- The line joins a cryopump's thermometer bulb, at about 15 K, to a dial at room temperature. Datum: the sealing face and axis of the port it enters by; the pump's axis is 136 mm away.
- Upper end: a 1.7 mm hole on the port's axis, through a web from 20 to 24 mm above the datum.
- Lower end: a horizontal 1.7 mm hole through the bulb's 5 mm plug, 209.2 mm below the datum. The plug's outer face is 77 mm from the port's axis, toward the pump's.
- On the way it passes a 12 mm hole in a cold shield, on the port's axis, 64 mm down. Cold fins end 50 mm from that axis; the lowest is 203.7 mm down.
- The bulb enters first, with the line straight. The line is then shaped by hand inside the pump.
- It may hold at most a third of the bulb's 0.48 cm³.
- The cold stage has only 5 W. Vacuum outside, hydrogen inside.
- 300 a year.

Heat that runs down this line is lost cooling power, so it is a thin tube of 304 stainless, 1.6 mm outside with a 0.4 mm wall. Its section is 1.5 mm² and some 300 mm lie free between its ends: 10 W/m K × 1.5 mm² × 285 K / 300 mm = 14 mW. Copper of the same size would carry about 40 times as much, over a tenth of the 5 W.

The 0.8 mm bore holds 0.5 mm² × 310 mm = 0.16 cm³, a third of the bulb's volume.

The line drops 234.2 mm, bends once through 90° and runs 84 mm to the bulb, under the lowest fin. In the shield's hole it has 5.2 mm all round, so it doesn't touch that warmer surface. The tube is annealed for shaping by hand. A 20 mm bend radius strains it by 0.8 / 20 = 4%, far from kinking.

It stands 1 mm proud of the web and 2 mm proud of the plug, which keeps braze out of its ends.

The part in FreeCAD (millimetres):

```python
"""Capillary, as shaped inside the pump.

Origin: its upper end, on the port's axis, 25 mm above the port's sealing face.
z points up, y toward the pump's axis.
"""

import FreeCAD as App
import Part
from FreeCAD import Vector

BASE_Z = 285
PORT_R = 136
PAD_H = 28
PAD_Z = BASE_Z + PAD_H
STATION_2_Z = 111
STATION_2_PCD = 44
FOIL_T = 0.2
ARRAY_T = 5
ARRAY_Z = STATION_2_Z - FOIL_T - ARRAY_T
STEM_H = 24
BULB_L = 42
BULB_FLAT = 4
BULB_EYE = 5
BULB_PLUG = 5
CAPILLARY_D = 1.6
CAPILLARY_T = 0.4
CAPILLARY_BEND = 20
BULB_Z, BULB_Y = ARRAY_Z - BULB_FLAT / 2, BULB_EYE - STATION_2_PCD / 2
CAPILLARY_DROP, CAPILLARY_RUN = PAD_Z + STEM_H + 1 - BULB_Z, PORT_R + BULB_Y - BULB_L + BULB_PLUG + 2
rise = -CAPILLARY_DROP
run = CAPILLARY_RUN
radius = CAPILLARY_BEND
d = CAPILLARY_D
wall = CAPILLARY_T

ring = Part.makeFace(
    [Part.Wire(Part.makeCircle(d / 2)), Part.Wire(Part.makeCircle(d / 2 - wall))],
    "Part::FaceMakerBullseye",
)

# straight drop, quarter bend, straight run
x_axis = Vector(1, 0, 0)
centre = Vector(0, radius, rise + radius)
bend_start = ring.translated(Vector(0, 0, rise + radius))
bend_end = bend_start.rotated(centre, x_axis, 90)

drop = ring.extrude(Vector(0, 0, rise + radius))
bend = bend_start.revolve(centre, x_axis, 90)
arm = bend_end.extrude(Vector(0, run - radius, 0))

result = drop.multiFuse([bend, arm]).removeSplitter()
Part.show(result)
```
